- Closes a small servo, hangs it on its bracket and carries the upper shaft ends.
- Datum: body centre at the bracket's face, z up, y along the body; mm.
- Bracket: two 4 mm screws at y ±17.25; opening 28.5 × 13.7.
- Output gear, y 7.3: wheel 10.6, z 4.0 to 8.4; 6.0 journal up to z 10.4, where the horn begins. Side load 73 N.
- Middle pin, y 0.55: 1.5 diameter, top z 9.9, 60 N. Its gear has a 10.6 wheel, z 1.5 to 3.6, and ends at z 8.4.
- Second pin, y −5.9: 1.0 diameter, knurled to 1.08, top z 6.4, 21 N from its gear. Its gear has a 10.6 wheel up to z 1.1 and ends at z 3.85.
- Middle case: outside 13.2 × 28; spigot 11.92 × 26.72, 0.7 high; 1.2 pegs at (±4.7, ±10.0) and a block 10.5 wide, y 4.4 to 8.6, all up to z 3.7.
- Tapping screws: 1.4, at (±4.9, ±12.3), points at z 5.6.
- Greased inside; −10 to 50 °C; 200,000 a year.

Three shafts have to keep their centres here, so both pin sockets and the output's bore are formed by one core in PBT-GF30, a stiff moulding plastic that takes up little water.

The roof follows the gears: a low deck over the second gear, and a turret with a round lobe over the two taller ones. The output runs in a 6.08 mm bore. A low ring round it lengthens the bore to 1.75 mm, 1.45 mm of it beyond the chamfer, and 73 N then gives about 8 MPa. The middle pin's socket is 1.35 mm deep and reaches the level of the turret's top, so a small pip closes it; 60 N presses it with 32 MPa.

Walls are 1.2 mm, scalloped to about 1.05 mm round the wheels to leave them 0.15 mm of room. The ears are 1.8 mm thick, with 4.3 mm holes that open to the tips by a 2.2 mm slot. The usual heads of the bracket's 4 mm screws are 7 mm wide or more, and the root radius at a plain end wall would leave room for only 5.9 mm. So each end wall has a recess 5 mm wide, back to y ±13.5 and from the ear up through the roof. It clears a 7 mm cap head by 0.25 mm and leaves 0.67 mm of wall beside the output gear and 0.72 mm at the other end; the root radius stays on both sides of it. An 8 mm pan head still does not seat, so the bracket's screws have to be cap heads. The tapping screws cut their thread in 1.1 mm pilot holes.

The model, in FreeCAD:

```python
"""Top case. Heights count from the servo's floor: the bracket's face, z 0 in the brief, is at z 19.6 here."""

import math
import FreeCAD as App
import Part
from FreeCAD import Vector

CASE_W, CASE_L, CASE_R = 13.2, 28, 0.8  # at the upper seam
DRAFT = 0.6
WALL, FLOOR = 1.2, 1.0
SEAM_LOW = 6.8
SEAM_HIGH = 19.6
DECK_Z, TURRET_Z = 26.8, 29.5
STEP_Y, LOBE_R, LOBE_BLEND, LOBE_ROOT_R = 0.3, 3.9, 1.2, 0.3
BEVEL, EDGE_R = 0.7, 0.3
RING_D, RING_H, PIP_D, PIP_H, CROWN_DRAFT = 8.6, 0.4, 2.6, 0.5, 20
LABEL_W, LABEL_L, LABEL_Y, LABEL_DEEP, LABEL_R = 11.6, 7.6, -9.2, 0.15, 0.5
DIMPLE_D, DIMPLE_DEEP = 1.6, 0.15
EAR_SPAN, EAR_T, EAR_EDGE_R = 40.4, 1.8, 0.2
MOUNT_PITCH, MOUNT_D, MOUNT_SLOT = 34.5, 4.3, 2.2  # the two-screw mount of 17 g car servos
HEAD_W, HEAD_DEEP = 5, 0.5  # recess in each end wall for a bracket screw's 7 mm cap head
SKIRT = 0.6
SPIGOT_H = 0.7
LEAD_IN = 0.2
INSIDE_R = 0.45
FLOOR_R = 0.25
SCREW_X = 4.9
SCREW_Y = 12.3
PILOT_D = 1.1
PILOT_DEEP = 5.5
COLUMN_R = 1.6
OUTPUT_CENTRES, SECOND_CENTRES, MOTOR_CENTRES = 6.75, 6.45, 5.9
STAGE_2 = (0.3, 9, 34, SECOND_CENTRES, 0.04, 0.35, 0.15, 1.0)
STAGE_3 = (0.35, 8, 29, SECOND_CENTRES, 0.04, 0.25, 0.05, 0.95)
STAGE_4 = (0.45, 8, 22, OUTPUT_CENTRES, 0.03, 0.2, 0.05, 0.98)
ROOT_CLEARANCE = 0.25
OUTPUT_Y = 7.3
MIDDLE_Y = OUTPUT_Y - OUTPUT_CENTRES
SECOND_Y, MOTOR_Y = MIDDLE_Y - SECOND_CENTRES, MIDDLE_Y - MOTOR_CENTRES
MIDDLE_PIN_D = 1.5
MIDDLE_PIN_TOP = 29.5
MIDDLE_BOSS_D = 3.2
SECOND_PIN_D = 1.0
SECOND_PIN_TOP = 26.0
SECOND_BOSS_D = 2.6
PIN_PRESS = 0.01
PIN_CHAMFER = 0.1
END_PLAY, PASS_GAP, TIP_GAP = 0.15, 0.4, 0.15  # each gear's float, and its room to the next wheel and to the case
GEAR1_Z = 17.85
GEAR1_HUB_H = 1.25
GEAR2_FACE = 1.2
GEAR3_FACE = 2.1
GEAR2_Z = GEAR1_Z + GEAR1_HUB_H + PASS_GAP
GEAR3_Z = GEAR2_Z + GEAR2_FACE + PASS_GAP
OUTPUT_Z = GEAR3_Z + GEAR3_FACE + PASS_GAP
OUTPUT_FACE, OUTPUT_TOP = 4.4, 33.7
JOURNAL_D, JOURNAL_PLAY, THRUST_D = 6.0, 0.08, 8.0
SHUT_OFF = 3
SLOPE = math.tan(math.radians(DRAFT))
SCREWS = [(sx * SCREW_X, sy * SCREW_Y) for sy in (-1, 1) for sx in (-1, 1)]
TRAIN_TOP = OUTPUT_Z + OUTPUT_FACE
GEAR2_TOP = OUTPUT_Z - END_PLAY
DECK_CEILING, TURRET_CEILING = DECK_Z - WALL, TURRET_Z - FLOOR


def outline(z, parts):
    """A closed wire at a height through points (x, y) and arcs (x, y, radius, start, end), joined by lines."""
    runs = []
    for x, y, *arc in parts:
        if arc:
            radius, start, end = arc
            angles = [math.radians(a) for a in (start, (start + end) / 2, end)]
            runs.append([Vector(x + radius * math.cos(a), y + radius * math.sin(a), z) for a in angles])
        else:
            runs.append([Vector(x, y, z)])
    edges = []
    for run, following in zip(runs, runs[1:] + runs[:1]):
        if len(run) == 3:
            edges.append(Part.Arc(*run).toShape())
        if run[-1].distanceToPoint(following[0]) > 1e-6:
            edges.append(Part.LineSegment(run[-1], following[0]).toShape())
    return Part.Wire(edges)


def rectangle(z, width, length, radius=0, y=0):
    """A rectangle centred on x 0, with sharp or rounded corners."""
    a, b = width / 2 - radius, length / 2 - radius
    if radius == 0:
        return outline(z, [(a, y + b), (-a, y + b), (-a, y - b), (a, y - b)])
    return outline(z, [(a, y + b, radius, 0, 90), (-a, y + b, radius, 90, 180),
                       (-a, y - b, radius, 180, 270), (a, y - b, radius, 270, 360)])


def block(z, height, width, length, radius=0, y=0, taper=DRAFT):
    """A rectangular block that narrows by its taper away from z."""
    inset = abs(height) * math.tan(math.radians(taper))
    end_radius = radius - inset if radius else 0
    return Part.makeLoft([rectangle(z, width, length, radius, y),
                          rectangle(z + height, width - 2 * inset, length - 2 * inset, end_radius, y)], True, True)


def flat_edges(shape, z):
    """The edges that lie level at a height."""
    return [e for e in shape.Edges if abs(e.CenterOfMass.z - z) < 0.01 and e.BoundBox.ZLength < 0.01]


def case_size(z, inset=0.0):
    """Width and length of the case at a height. It is widest at the lower seam."""
    grow = 2 * (SLOPE * (SEAM_HIGH - SEAM_LOW - abs(z - SEAM_LOW)) - inset)
    return CASE_W + grow, CASE_L + grow


def step_outline(z, grow):
    """The area of the low deck, round the lobe, grown by an offset."""
    blend_y = STEP_Y - LOBE_BLEND
    reach = LOBE_R + LOBE_BLEND
    blend_x = math.sqrt(reach ** 2 - (MIDDLE_Y - blend_y) ** 2)
    angle = math.degrees(math.atan2(blend_y - MIDDLE_Y, blend_x))
    side, front, back = CASE_W + grow, STEP_Y + grow, STEP_Y - CASE_L - grow
    return outline(z, [
        (side, front),
        (blend_x, blend_y, LOBE_BLEND + grow, 90, 180 + angle),
        (0, MIDDLE_Y, LOBE_R - grow, angle, -180 - angle),
        (-blend_x, blend_y, LOBE_BLEND + grow, -angle, 90),
        (-side, front),
        (-side, back),
        (side, back),
    ])


def room_outline(z, turret=False):
    """The inside of the case between its walls and screw columns, whole or only under the turret."""
    shrink = SLOPE * (z - SEAM_HIGH)
    width, length = case_size(z, WALL)
    column, corner = COLUMN_R + shrink, INSIDE_R - shrink
    right = [
        (width / 2 - corner, SCREW_Y - column - corner, corner, 0, 90),
        (SCREW_X, SCREW_Y, column, 270, 180),
        (SCREW_X - column - corner, length / 2 - corner, corner, 0, 90),
    ]
    left = [(-x, y, r, 180 - end, 180 - start) for x, y, r, start, end in reversed(right)]
    front = right + left
    if turret:
        step = STEP_Y + WALL + shrink
        return outline(z, front + [(-width / 2, step), (width / 2, step)])
    return outline(z, front + [(-x, -y, r, start + 180, end + 180) for x, y, r, start, end in front])


def socket(x, y, z, diameter, depth, lead_in=LEAD_IN):
    """A hole along +z with a chamfered mouth, to be taken from a piece."""
    mouth = Vector(x, y, z)
    hole = Part.makeCylinder(diameter / 2, depth, mouth)
    return hole.fuse(Part.makeCone(diameter / 2 + lead_in, diameter / 2, lead_in, mouth))


def gear_shift(stage, wheel):
    """Profile shift in modules. The wheel takes what the centre distance leaves."""
    module, small, large, centres, _, shift, _, _ = stage
    return centres / module - (small + large) / 2 - shift if wheel else shift


def gear_radii(stage, wheel):
    """Root and tip radius of a stage's pinion or wheel."""
    module, small, large, *_, addendum = stage
    pitch = module * ((large if wheel else small) / 2 + gear_shift(stage, wheel))
    return pitch - (1 + ROOT_CLEARANCE) * module, pitch + module * (1 if wheel else addendum)


def wheel_room(stage):
    return gear_radii(stage, True)[1] + TIP_GAP


def crown(y, diameter, height):
    """A low round pad with a rounded edge."""
    top_radius = diameter / 2 - height * math.tan(math.radians(CROWN_DRAFT))
    pad = Part.makeCone(diameter / 2, top_radius, height, Vector(0, y, TURRET_Z))
    return pad.makeFillet(EDGE_R, flat_edges(pad, TURRET_Z + height))


case = block(SEAM_HIGH, TURRET_Z - SEAM_HIGH, CASE_W, CASE_L, CASE_R)
case = case.makeFillet(EDGE_R, flat_edges(case, TURRET_Z))

# the low deck leaves the turret and its bevelled lobe standing
bevel_z = TURRET_Z - BEVEL
grow = SLOPE * (bevel_z - DECK_Z)
case = case.cut(Part.makeLoft([step_outline(DECK_Z, 0), step_outline(bevel_z, grow)], True, True))
case = case.cut(Part.makeLoft([step_outline(bevel_z, grow), step_outline(TURRET_Z, grow + BEVEL)], True, True))
case = case.removeSplitter()
case = case.makeFillet(LOBE_ROOT_R, [e for e in flat_edges(case, DECK_Z) if e.CenterOfMass.y > MOTOR_Y])
case = case.makeFillet(EDGE_R, [e for e in flat_edges(case, DECK_Z) if e.CenterOfMass.y < MOTOR_Y])

# mounting ears with their keyholes, and a radius at each root
ears = block(SEAM_HIGH, EAR_T, CASE_W, EAR_SPAN, CASE_R)
ears = ears.makeFillet(EAR_EDGE_R, flat_edges(ears, SEAM_HIGH + EAR_T))
case = case.fuse(ears).removeSplitter()
for side in (-1, 1):
    case = case.cut(Part.makeCone(MOUNT_D / 2, MOUNT_D / 2 + SLOPE * EAR_T, EAR_T,
                                  Vector(0, side * MOUNT_PITCH / 2, SEAM_HIGH)))
    case = case.cut(block(SEAM_HIGH, EAR_T, MOUNT_SLOT, EAR_SPAN - MOUNT_PITCH, y=side * EAR_SPAN / 2, taper=-DRAFT))
root_x = CASE_W / 2 - CASE_R
root_y = case_size(SEAM_HIGH + EAR_T)[1] / 2 + EDGE_R
root_z = SEAM_HIGH + EAR_T + EDGE_R
root = Part.makeBox(2 * root_x, 2 * EDGE_R, 2 * EDGE_R, Vector(-root_x, root_y - 2 * EDGE_R, root_z - 2 * EDGE_R))
root = root.cut(Part.makeCylinder(EDGE_R, 2 * root_x, Vector(-root_x, root_y, root_z), Vector(1, 0, 0)))
for turn in (0, 180):
    case = case.fuse(root.rotated(Vector(0, 0, 0), Vector(0, 0, 1), turn)).removeSplitter()

# a recess in each end wall, from the ear up through the roof, lets the bracket screw's head down
for side in (-1, 1):
    case = case.cut(block(SEAM_HIGH + EAR_T, TURRET_Z - SEAM_HIGH, HEAD_W, 2 * HEAD_DEEP, y=side * CASE_L / 2, taper=-DRAFT))

# ring round the output, pip over the middle pin, label recess with its dimple
case = case.fuse(crown(OUTPUT_Y, RING_D, RING_H))
case = case.fuse(crown(MIDDLE_Y, PIP_D, PIP_H)).removeSplitter()
case = case.cut(block(DECK_Z, -LABEL_DEEP, LABEL_W, LABEL_L, LABEL_R, LABEL_Y, SHUT_OFF))
case = case.cut(Part.makeCone(DIMPLE_D / 2 - DIMPLE_DEEP, DIMPLE_D / 2, DIMPLE_DEEP,
                              Vector(0, LABEL_Y, DECK_Z - LABEL_DEEP - DIMPLE_DEEP)))

# gear room
room = Part.makeLoft([room_outline(SEAM_HIGH), room_outline(DECK_CEILING)], True, True)
room = room.makeFillet(FLOOR_R, flat_edges(room, DECK_CEILING))
case = case.cut(room).removeSplitter()
turret = Part.makeLoft([room_outline(SEAM_HIGH, True), room_outline(TURRET_CEILING, True)], True, True)
turret_h = TURRET_CEILING - SEAM_HIGH
lobe_base = Vector(0, MIDDLE_Y, SEAM_HIGH)
lobe = Part.makeCone(LOBE_R - WALL, LOBE_R - WALL - SLOPE * turret_h, turret_h, lobe_base)
lobe = lobe.rotated(lobe_base, Vector(0, 0, 1), 90)  # keeps the cone's seam inside the room
turret = turret.fuse(lobe).removeSplitter()
turret = turret.makeFillet(FLOOR_R, flat_edges(turret, TURRET_CEILING))
case = case.cut(turret).removeSplitter()
case = case.cut(block(SEAM_HIGH, SPIGOT_H, CASE_W - 2 * SKIRT, CASE_L - 2 * SKIRT, max(CASE_R - SKIRT, EDGE_R)))

# the walls are scalloped round the wheels
for y, stage, end in ((SECOND_Y, STAGE_2, GEAR3_Z), (MIDDLE_Y, STAGE_3, OUTPUT_Z), (OUTPUT_Y, STAGE_4, TURRET_CEILING)):
    case = case.cut(Part.makeCone(wheel_room(stage) + SLOPE * (end - SEAM_HIGH), wheel_room(stage), end - SEAM_HIGH,
                                  Vector(0, y, SEAM_HIGH))).removeSplitter()

# a thrust boss over each gear
for y, ceiling, gear_top, diameter in ((SECOND_Y, DECK_CEILING, GEAR2_TOP, SECOND_BOSS_D), (MIDDLE_Y, TURRET_CEILING, TRAIN_TOP, MIDDLE_BOSS_D),
                                       (OUTPUT_Y, TURRET_CEILING, TRAIN_TOP, THRUST_D)):
    height = ceiling - gear_top - END_PLAY
    case = case.fuse(Part.makeCone(diameter / 2, diameter / 2 - height * math.tan(math.radians(SHUT_OFF)), height,
                                   Vector(0, y, ceiling), Vector(0, 0, -1))).removeSplitter()
for y, gear_top, diameter, end in ((SECOND_Y, GEAR2_TOP, SECOND_PIN_D, SECOND_PIN_TOP), (MIDDLE_Y, TRAIN_TOP, MIDDLE_PIN_D, MIDDLE_PIN_TOP)):
    case = case.cut(socket(0, y, gear_top + END_PLAY, diameter - PIN_PRESS, end - gear_top - END_PLAY, PIN_CHAMFER))

# the output's upper bearing, and pilot holes for the case screws
case = case.cut(socket(0, OUTPUT_Y, TRAIN_TOP + END_PLAY, JOURNAL_D + JOURNAL_PLAY, OUTPUT_TOP - TRAIN_TOP, EDGE_R))
for x, y in SCREWS:
    case = case.cut(socket(x, y, SEAM_HIGH + SPIGOT_H, PILOT_D, PILOT_DEEP + (TURRET_Z - DECK_Z) * (y > STEP_Y)))

result = case.removeSplitter()
Part.show(result)
```
